- Job: takes cables through a room that must hold spilt hydraulic oil, without opening into it.
- The room lies between two upright steel walls, each 4.76 mm thick. Datum: outer face of the first wall; the outer face of the second is at 584.76 mm.
- Three cables pass, of 5, 6 and 8 mm. They are threaded with M12 plugs of 15 mm diameter fitted.
- Free height for it: from 333 to 380 mm above the room's floor. Pressure vessels stand below, the roof lies above.
- The joints to both walls must be oil-tight, and are made from outside the room.
- No load but the cables.
- 50 a year.

Three rubber bushes in each wall would be six places to leak. One tube welded into both walls leaves only its two welds to check, and the cables never enter the room.

The bore follows from threading. The last 15 mm plug has to pass beside the 8 mm and 6 mm cables, and 26 mm lets it. With a 2 mm wall, thick enough to weld to 4.76 mm plate, that is standard 30 x 2 tube in S235. It takes 30 of the 47 mm of free height.

The length is 600 mm. Centred on the two walls, it stands out 7.6 mm at each end, which gives a fillet weld somewhere to sit all round, outside the room. It is one saw cut at each end. The cables are pulled over both bore edges and rest on them, and a sharp sawn edge would cut into their jackets, so both edges are rounded to 0.5 mm before the tube is welded in.

The model, in CadQuery:

```python
"""Conduit. Z runs along the tube, from wall to wall; z = 0 is its end, 7.62 mm outside the outer face of the first wall."""

import cadquery as cq

CONDUIT_D = 30
CONDUIT_WALL = 2
CONDUIT_L = 600
BORE_EDGE = 0.5  # radius at both ends of the bore, where the cables are pulled over and rest

bore = CONDUIT_D - 2 * CONDUIT_WALL

result = (
    cq.Workplane("XY")
    .circle(CONDUIT_D / 2)
    .circle(bore / 2)
    .extrude(CONDUIT_L)
    .edges("%CIRCLE")
    .edges(cq.selectors.RadiusNthSelector(0))
    .fillet(BORE_EDGE)
)
```
